A moving table's rails and belt run along the middle of a robot's deck, and this piece covers them. It is held only at its ends, by upright plates 580 mm apart with M3 clearance holes 56 mm either side of the centreline, 26 mm above the deck. A carriage slides beneath it: its top is 21 mm above the deck, except between 49 and 56 mm from the centreline, where it dips to 6.5 mm. The table passes over at 32 mm, on supports whose inner faces are 61 mm from the centreline. Operators lean on the cover with 200 N, and the carriage must still run free. Side openings should be no more than 10 mm high, to keep fingers out. We make 300 robots a year, one cover in each.

The hard part is 200 N in the middle of a 580 mm span with very little height. A flat 4 mm strip would bend about 18 mm. The dip in the carriage leaves room for a rib at each side, so I add two, 4 mm thick, reaching down to 8 mm above the deck. The section's stiffness rises to I = 18,000 mm⁴ and the bend falls to 0.65 mm. The carriage has 1.5 mm of room below the ribs and the edges. A lean on one edge twists the cover as well, and has to be tested.

The same ribs narrow the side opening to 8 mm.

A constant section with ribs is an extrusion, in 6063-T6, sawn to 580 mm. It is 120 mm wide and its top is at 30 mm, which leaves 1 mm to the table's supports and 2 mm to the table. The edges are 7.5 mm thick, enough for an M3 thread in each corner of the ends. The top has three bands of fine grooves.

The model, in build123d:

```python
"""Y cover."""

import math
from build123d import *

PITCH = {3: 0.5, 4: 0.7, 5: 0.8, 6: 1.0}
DECK_L = 580
BANDS, BAND_GROOVES, BAND_PITCH = (-43, 0, 43), 10, 2.3
GROOVE_W, GROOVE_DEEP = 1.8, 0.25
PLATE_TOP = 21
Y_COVER_W, Y_COVER_TOP = 120, 30
Y_COVER_T = 4
Y_COVER_RIB = (50.5, 54.5)
Y_SLOT = 8
Y_ROOM = 1.5
Y_COVER_SCREWS = [(-56, 26), (56, 26)]


def on(face, level, spots):
    """Places on a flat face that looks toward +X, -Y and so on; spots give the other two coordinates."""
    k = "XYZ".index(face[1])
    out = tuple(int(face[0] + "1") * (i == k) for i in range(3))
    return [Plane((*p[:k], level, *p[k:]), x_dir=(0, 1, 0) if k == 0 else (1, 0, 0), z_dir=out).location for p in spots]


def both(half):
    """An outline and its mirror image in the first coordinate."""
    return half + [(-a, b) for a, b in reversed(half)]


def span(width):
    return (-width / 2, width / 2)


def outline(points, mode=Mode.ADD):
    area = sum(a[0] * b[1] - b[0] * a[1] for a, b in zip(points, points[1:] + points[:1]))
    Polygon(*(points if area > 0 else points[::-1]), align=None, mode=mode)


def prism(axis, ends, points, voids=(), mode=Mode.ADD):
    """A section in the other two coordinates, extruded along the axis."""
    plane = {"X": Plane.YZ.offset(ends[0]), "Y": Plane.XZ.offset(-ends[1]), "Z": Plane.XY.offset(ends[0])}[axis]
    with BuildSketch(plane) as section:
        outline(points)
        for void in voids:
            outline(void, Mode.SUBTRACT)
    extrude(section.sketch, amount=ends[1] - ends[0], dir=plane.z_dir, mode=mode)


def turned(points, mode=Mode.ADD):
    """A profile of (radius, z), revolved about z."""
    with BuildSketch(Plane.XZ) as profile:
        outline(points)
    revolve(profile.sketch.faces(), Axis.Z, mode=mode)


def tapped(places, m, depth):
    """A blind thread, drilled three pitches deeper."""
    core, end = (m - PITCH[m]) / 2, depth + 3 * PITCH[m]
    with BuildPart(mode=Mode.PRIVATE) as hole:
        turned([(0, 0), (m / 2, 0), (m / 2, -depth), (core, -depth), (core, -end), (0, -end - core * math.tan(math.radians(31)))])
    with Locations(*places):
        add(hole.part, mode=Mode.SUBTRACT)


def grooves(middles, top):
    """Vee grooves along a profile's top, from right to left."""
    return [p for x in sorted(middles, reverse=True) for p in ((x + GROOVE_W / 2, top), (x, top - GROOVE_DEEP), (x - GROOVE_W / 2, top))]


def banded(bands, top):
    return grooves([b + BAND_PITCH * (k - (BAND_GROOVES - 1) / 2) for b in bands for k in range(BAND_GROOVES)], top)


def y_cover_section():
    """Its two ribs carry a leaning hand, and leave a slot over the deck that no finger enters."""
    half, (inner, outer), under, boss = Y_COVER_W / 2, Y_COVER_RIB, Y_COVER_TOP - Y_COVER_T, PLATE_TOP + Y_ROOM
    edge = [(inner, under), (inner, Y_SLOT), (outer, Y_SLOT), (outer, boss), (half, boss), (half, Y_COVER_TOP)]
    return edge + banded(BANDS, Y_COVER_TOP) + both(edge)[len(edge):], []


with BuildPart() as p:
    prism("X", span(DECK_L), *y_cover_section())
    for face, x in zip(("-X", "+X"), span(DECK_L)):
        tapped(on(face, x, Y_COVER_SCREWS), 3, 8)

result = p.part
```
